This part carries one motor of a multirotor at the end of its arm. Measure from the point where the motor's upright axis crosses the arm's axis.

Motor: its foot lies 6.5 mm below that point. It is a 31.9 mm flange with four M3 threads, paired at 25 mm along the arm and 19 mm across. A shaft end with a 7 mm clip reaches 2.5 mm below the foot. The spinning ring, 52 mm across, begins 8 mm above the arm's axis; the fixed windings hang down just inside it and need cooling air.

Arm: a 14 mm tube that ends 29 mm from the motor's axis, with a 3.1 mm hole in its side 9 mm from the end. Three 2.5 mm leads and their 11.6 x 5.2 mm plug, its corners rounded to 2.5 mm, must pass from motor to tube.

Loads are 24 N of lift, 0.45 N m of torque and a 30 N downward jolt on landing. Outdoor use, wet grass. Plan for 720 a year.

Motor seat and tube socket belong in one piece, because a joint between them would have to carry both lift and torque. I mill it from 6061.

The motor stands in a cup 54 mm across with a 50 mm bore. The cup's rim stops 1 mm below the spinning ring and shields the windings' lower ends. A 32 mm recess, 0.5 mm deep, centres the flange and leaves a 3 mm floor under it for the four screws. An 11 mm hole clears the shaft's clip, and four 6 mm holes let air in and water out.

The socket grips 18 mm of tube in a 14.05 mm bore. Behind the tube's end the hole narrows to 11.8 mm: that makes the stop, yet the plug still passes. A 1 mm slit and one M3 pinch screw close the socket. A second M3 thread, on the opposite side, takes a screw that stands in the tube's hole and holds if the pinch slackens. Fillets of 5.5 mm ease the neck between cup and socket.

The slit is 8 mm deep, so the centre of a 20 mm saw would run only 2 mm outside the lug, and the arbor would have to be under 4 mm thick. I therefore draw the slit for a 32 mm saw whose centre stops 38 mm inboard of the motor's axis and 22.5 mm to the side of the arm's: that leaves room for an arbor of just under 16 mm and clears the cup by 1.2 mm.

The model, in build123d:

```python
"""Motor mount."""

import math
from build123d import *

M3 = 3
M3_CLEAR = 3.4
LEAD_IN = 0.4
ARM_BORE = 14.05
KEY_AT = 9
KEY_REACH = 11.5
KEY_LAND = 7
COLLAR_D = 19
LUG_REACH, LUG_H = 14.5, 11
PINCH_Y = 11
PINCH_SEAT_Z = 4.5
PINCH_SEAT_W = 6.5
SLIT = 1
CUP_D, CUP_BORE = 54, 50
CUP_FLOOR_Z = -6
CUP_RIM_Z = 7
SOCKET_ROOT, SOCKET_MOUTH, SOCKET_PINCH = 29, 47, 42  # inboard of the motor's axis
NECK_FILLET = 5.5
SLIT_SAW_D, SLIT_SAW_END = 32, (-38, 22.5)  # the saw's centre stops there, its arbor clear of the lug
LEAD_HOLE, CLIP_HOLE = 11.8, 11  # the motor's plug passes the first
CUP_VENT_D, CUP_VENT_AT = 6, 20.5
MOTOR_SCREWS = ((12.5, 0), (-12.5, 0), (0, 9.5), (0, -9.5))
BASE_Z = -6.5
BASE_PILOT = 32
BELOW = (Align.CENTER, Align.CENTER, Align.MAX)
ABOVE = (Align.CENTER, Align.CENTER, Align.MIN)


def polar(radius, angle):
    return radius * math.cos(math.radians(angle)), radius * math.sin(math.radians(angle))


MOUNT_KEY = -SOCKET_ROOT - KEY_AT


def collar_section():
    """A ring with a lug on its +y side for the pinch screw, and a land on its -y side for the key screw, which stands in the tube's hole."""
    r, lug, land = COLLAR_D / 2, (LUG_REACH, LUG_H / 2), (-KEY_REACH, KEY_LAND / 2)
    to_lug, to_land = (polar(r, math.degrees(math.atan2(y, x) + math.copysign(math.acos(r / math.hypot(x, y)), x))) for x, y in (lug, land))
    with BuildSketch() as section:
        with BuildLine():
            Polyline((LUG_REACH, 0), lug, to_lug)
            ThreePointArc(to_lug, (0, r), to_land)
            Polyline(to_land, land, (-KEY_REACH, 0))
            mirror(about=Plane.XZ)
        make_face()
        fillet(section.vertices().filter_by(lambda v: abs(v.X) > r and abs(v.Y) > 1), 1.5)
    return section.sketch


def key_plane(x):
    """The land under a key screw's head."""
    return Plane.XZ.offset(KEY_REACH) * Pos(x, 0)


def pinch_cuts(x):
    """The seat, clearance hole and thread of one pinch screw."""
    with BuildPart() as cuts:
        with BuildSketch(Plane.XY.offset(PINCH_SEAT_Z)):
            with Locations((x, PINCH_Y + PINCH_SEAT_W / 2)):
                SlotCenterToCenter(PINCH_SEAT_W, PINCH_SEAT_W, rotation=90)
        extrude(amount=COLLAR_D / 2)
        with Locations((x, PINCH_Y, 0)):
            Cylinder(M3_CLEAR / 2, COLLAR_D / 2, align=ABOVE)
            Cylinder(M3 / 2, COLLAR_D / 2, align=BELOW)
    return cuts.part


def mount_outline():
    with BuildSketch() as outline:
        Circle(CUP_D / 2)
        with Locations((0, -KEY_REACH)):
            Rectangle(SOCKET_MOUTH, KEY_REACH + LUG_REACH, align=(Align.MAX, Align.MIN))
        fillet(outline.vertices().filter_by(lambda v: -SOCKET_ROOT < v.X < -CUP_D / 4), NECK_FILLET)
    return outline.sketch


with BuildPart() as mount:
    with BuildSketch():
        add(mount_outline())
    extrude(amount=COLLAR_D / 2, both=True)
    with BuildSketch(Plane.XY.offset(CUP_RIM_Z)):
        with Locations((-CUP_D / 2, 0)):
            Rectangle(CUP_D + 1, CUP_D + 1, align=(Align.MIN, Align.CENTER))
    extrude(amount=COLLAR_D, mode=Mode.SUBTRACT)
    with BuildSketch(Plane.YZ.offset(-SOCKET_ROOT)):
        Rectangle(CUP_D, CUP_D)
        add(collar_section(), mode=Mode.SUBTRACT)
        Circle(ARM_BORE / 2)
    extrude(amount=-CUP_D, mode=Mode.SUBTRACT)
    chamfer(mount.faces().sort_by(Axis.X)[0].inner_wires()[0].edges(), LEAD_IN)
    with Locations((0, 0, CUP_FLOOR_Z)):
        Cylinder(CUP_BORE / 2, COLLAR_D, align=ABOVE, mode=Mode.SUBTRACT)
    with Locations((0, 0, BASE_Z)):
        Cylinder(BASE_PILOT / 2, COLLAR_D, align=ABOVE, mode=Mode.SUBTRACT)
    with BuildSketch(Plane.YZ):
        Circle(LEAD_HOLE / 2)
    extrude(amount=-SOCKET_MOUTH, mode=Mode.SUBTRACT)
    Hole(CLIP_HOLE / 2)
    with Locations(*MOTOR_SCREWS):
        Hole(M3_CLEAR / 2)
    with PolarLocations(CUP_VENT_AT, 4, 45):
        Hole(CUP_VENT_D / 2)
    add(pinch_cuts(-SOCKET_PINCH), mode=Mode.SUBTRACT)
    with BuildSketch():
        with Locations((SLIT_SAW_END[0] - SLIT_SAW_D / 2, SLIT_SAW_END[1])):
            SlotCenterToCenter(SLIT_SAW_D, SLIT_SAW_D)
    extrude(amount=SLIT / 2, both=True, mode=Mode.SUBTRACT)
    with Locations(key_plane(MOUNT_KEY)):
        Hole(M3 / 2, KEY_REACH)

result = mount.part
```
